- Vertical plate that joins a tool head to its lift on a laboratory robot's arm. Two per machine, 300 a year.
- Datum: the centre of a rail carriage, 60 mm wide and 74 mm long, against the plate's rear face. Its M4 threads, 5 mm deep, are at ±22.5 mm across and ±17.5 mm in height.
- The tool head bolts to the front face. Its M4 threads are ±16 mm across, 124 and 148 mm below the datum.
- A lifting bracket sits on the top edge, 104 mm above the datum. Its M4 screws come down 4 mm in front of the rear face, at −28 and +12 mm across.
- Worst load: 480 N upward on the head, 78 mm in front of the plate.
- The head must stay level, since it presses 12 columns of tips over 99 mm.

Tilt governs this part, more than strength. The 480 N acts 86 mm from the middle of a 16 mm plate, a moment of 41,300 N mm.

A section of 70 × 16 mm turns 41,300 × 106 / (69,000 × 23,900) = 2.7 mrad between the head and the carriage, or 0.26 mm across the tips. At 10 mm thickness it would be four times as much. The stress at the lower carriage holes is only about 16 MPa.

The shape is a plain bar of 260 × 70 × 16 mm, so it is sawn from aluminium 6061-T6 flat bar, drilled and tapped in a jig, tumbled and anodised. It needs no milling.

The carriage screws enter from the front and the head's screws from the rear, all through 4.5 mm holes. The top edge has two M4 threads, 11 mm deep, for the lifting bracket. Both plates of a machine are alike, so one jig serves.

CAD program (OpenSCAD, mm):

```openscad
// Slide plate. x runs to the front, y across and z up.
// The datum, the carriage's centre on the rear face, is at [42, 0, 566].

$fn = 96;

PLATE = 8;
WALL = 10;
RAIL_HEIGHT = 16;
SLIDE_X = RAIL_HEIGHT + WALL + RAIL_HEIGHT;
SLIDE = 16;
SLIDE_Z = [410, 670];
SLIDE_CARRIAGE_Z = 566;
STAGE_HALF = 35;
HEAD_Z = 370;
PITCH = 0.7;  // M4, metric coarse
CLEAR = 4.5;  // M4
eps = 0.01;

// Two by two points around at; a zero distance gives a single row.
function grid(du, dv, at = [0, 0]) = [
    for (i = du == 0 ? [0] : [-0.5, 0.5], j = dv == 0 ? [0] : [-0.5, 0.5])
        at + [du * i, dv * j]
];

CARRIAGE_SCREWS = grid(35, 45);
SLIDE_SCREWS = grid(0, 40, [SLIDE_X + PLATE / 2, -8]);
HEAD_SCREWS = grid(32, 24, [0, 60]);

module brick(x0, x1, y0, y1, z0, z1) {
    translate([x0, y0, z0])
        cube([x1 - x0, y1 - y0, z1 - z0]);
}

// A hole down from the origin.
module hole(d, depth) {
    translate([0, 0, -depth])
        cylinder(d = d, h = depth + eps);
}

// Blind thread, drilled three pitches deeper.
module tapped(size, depth) {
    hole(size - PITCH, depth + 3 * PITCH);
    hole(size, depth);
}

// The holes of a rail or carriage that runs up and down.
function upright(points, z) = [for (p = points) [p[1], z + p[0]]];

difference() {
    brick(SLIDE_X, SLIDE_X + SLIDE, -STAGE_HALF, STAGE_HALF, SLIDE_Z[0], SLIDE_Z[1]);

    for (p = concat(upright(CARRIAGE_SCREWS, SLIDE_CARRIAGE_Z),
                    [for (s = HEAD_SCREWS) [s[0], HEAD_Z + s[1]]]))
        translate([SLIDE_X, p[0], p[1]])
            rotate([0, -90, 0])
                hole(CLEAR, SLIDE + eps);

    for (p = SLIDE_SCREWS)
        translate([p[0], p[1], SLIDE_Z[1]])
            tapped(4, 11);
}
```
